A harvest tube, 6 mm outside, dips through the lid of a bioreactor. The user slides it up and down during a run, and it must stay tight at 0.5 bar while it moves. This part leads it through the lid and seals it.

Heights are from the lid's top face. The port is tapped M10 x 1 through 15 mm of steel; at its mouth an O-ring lies in a counterbore, 14.05 mm wide and 1.2 mm deep, and has to be covered. Round the tube goes an O-ring of 5.7 x 1.5 mm, wanted at 20% squeeze. Above it a slit ferrule, 10.4 mm across, rests at 15 mm. A nut with an M12 x 1 thread, whose lower edge is at 6 mm, presses it down.

Neighbouring fittings leave 13 mm round the axis. Culture touches the part; steam reaches 121 °C. We build 300 a year.

Sealing a moving tube and gripping it are separate tasks, so the O-ring gets a pocket of its own below the ferrule. The pocket is 8.4 mm wide, which leaves 1.2 mm for the 1.5 mm cord: 20% squeeze, whether the nut is tight or a quarter turn slack. To slide the tube, the user must slacken the nut by that quarter turn and no more: it gives the ferrule 0.25 mm, but a full turn gives it 1 mm, and the rising tube could then drag the ring over half out of its pocket and break the seal. The pocket opens upward, so the ring can be picked out for washing, and the ferrule closes it.

I turn the part from 16 mm hexagon bar in 316, which suits culture and steam, and passivate it. The 4 mm hexagon covers the port's counterbore and takes the spanner.

The bore is 6.2 mm, a close guide with 0.1 mm round the tube. Below is the M10 x 1 stub, 12 mm long; above, M12 x 1 for the nut. Between hexagon and nut 2 mm stay free, so the nut closes the ferrule before it can land.

Apart from the pocket's chamfered mouth, the thinnest wall, at the pocket and the lower thread's relief, is 1.1 mm.

The model, in OpenSCAD:

```openscad
// Gland. Its O-ring seals the tube also while that slides.

$fn = 96;

SQUEEZE = 0.8;  // of its cord is left to an O-ring
M10 = [10, 1];  // diameter, pitch
HEX = 16;
STUB = 12;
GLAND_FLANGE = 4;
GLAND_THREAD = 12;
GLAND_H = 15;
GLAND_CORD = 1.5;
GLAND_POCKET = 2;
NOSE = 2;
HARVEST_D = 6;
GLAND_BORE = 6.2;
eps = 0.01;

// Revolves corners [diameter, z] about Z.
module turned(profile) {
    rotate_extrude()
        polygon([for (p = profile) [p[0] / 2, p[1]]]);
}

// A round step from z0 up to z1, its low and high edges chamfered; a negative chamfer flares, as at a bore's mouth.
module barrel(d, z0, z1, low = 0, high = 0) {
    turned([
        [0, z0], [d - 2 * low, z0], [d, z0 + abs(low)],
        [d, z1 - abs(high)], [d - 2 * high, z1], [0, z1]
    ]);
}

// A male thread from a shoulder to its tip, with relief and lead-in.
module stub(d, pitch, shoulder, tip) {
    way = tip > shoulder ? 1 : -1;
    root = d - 1.6 * pitch;
    relief = shoulder + way * 2 * pitch;
    turned([
        [0, shoulder], [root, shoulder], [root, relief], [d, relief],
        [d, tip - way * 0.7 * pitch], [d - 1.4 * pitch, tip], [0, tip]
    ]);
}

// A hexagon with its corners turned off.
module hexagon(flats, z0, z1) {
    intersection() {
        translate([0, 0, z0])
            linear_extrude(z1 - z0)
                circle(d = flats / cos(30), $fn = 6);
        barrel(1.16 * flats, z0, z1, 0.09 * flats, 0.09 * flats);
    }
}

GLAND_SEAT = HARVEST_D + 2 * SQUEEZE * GLAND_CORD;

module gland() {
    difference() {
        union() {
            hexagon(HEX, 0, GLAND_FLANGE);
            stub(M10[0], M10[1], 0, -STUB);
            stub(GLAND_THREAD, 1, GLAND_FLANGE, GLAND_H - NOSE);
            barrel(GLAND_THREAD - 1.4, GLAND_H - NOSE, GLAND_H);
        }
        translate([0, 0, -STUB - eps])
            cylinder(d = GLAND_BORE, h = STUB + GLAND_H + 2 * eps);
        barrel(GLAND_SEAT, GLAND_H - GLAND_POCKET, GLAND_H + eps, high = -0.3 - eps);
    }
}

gland();
```
